Between a turning steel nut and the soft aluminium seat of a vacuum flange clamp, something has to take the rubbing and carry 2 kN; this part does that. Heights are from the seat's floor. The seat is a recess 9.8 mm across and 2 mm deep, with a 0.2 mm radius round its floor. A 5.3 mm slot cuts into it from one side, and on that side its wall is open too, 8.4 mm wide at the floor and 9.0 mm at the top; the wall that is left must keep the part from sliding sideways. A 5 mm bolt passes through the middle.

The nut bears at 4 mm. Its skirt, 9.5 mm in bore, reaches down to 1.8 mm, and its last 0.8 mm is rolled in to 8.5 mm after fitting. The nut must carry the part along when it is backed off, yet turn freely on it. The nut side is greased; bakes reach 150 °C. Make 1,500 a year.

Seat and nut each need their own diameter, so this is a small spool 4 mm high. The foot is 9.5 mm across and 1.6 mm thick: it lies wholly within the 2 mm recess, is too wide to slip out through the 9.0 mm opening, and ends 0.2 mm short of the skirt. Its lower edge has a 0.3 mm chamfer: inside the radius the floor is flat for only 9.4 mm, so a sharp-edged 9.5 mm foot would stand on the radius and tilt once it sat off centre. The chamfer leaves the foot 8.9 mm of flat, which stays on the flat floor even when the foot touches the wall, 0.15 mm off centre. The head is 9.3 mm, so it enters the 9.5 mm skirt.

Between them is a groove 8.2 mm in diameter and 1.1 mm wide. The rolled edge at 8.5 mm runs in it with 0.15 mm a side and catches 0.4 mm of the head, enough to lift the washer with the nut. The 5.3 mm bore clears the bolt.

The nut slides on the greased head, while the dry foot is meant to lie still on the aluminium. Stainless 303 cuts cleanly and needs no plating that could wear off. Everything is turned from one side of the bar, and the groove is as wide as the parting blade.

The part in OpenSCAD (millimetres):

```openscad
// Washer.

$fn = 96;

WASHER_D = 9.5;
WASHER_BORE = 5.3;
WASHER_T = 4;
WASHER_FOOT = 1.6;
WASHER_CHAMFER = 0.3;  // clears the radius round the seat's floor
WASHER_GROOVE_D = 8.2;
WASHER_GROOVE_W = 1.1;
WASHER_HEAD_D = 9.3;

eps = 0.01;

module washer() {
    head_z = WASHER_FOOT + WASHER_GROOVE_W;

    difference() {
        union() {
            cylinder(d1 = WASHER_D - 2 * WASHER_CHAMFER, d2 = WASHER_D, h = WASHER_CHAMFER);
            translate([0, 0, WASHER_CHAMFER])
                cylinder(d = WASHER_D, h = WASHER_FOOT - WASHER_CHAMFER);
            cylinder(d = WASHER_GROOVE_D, h = WASHER_T);
            translate([0, 0, head_z])
                cylinder(d = WASHER_HEAD_D, h = WASHER_T - head_z);
        }
        translate([0, 0, -eps])
            cylinder(d = WASHER_BORE, h = WASHER_T + 2 * eps);
    }
}

washer();
```
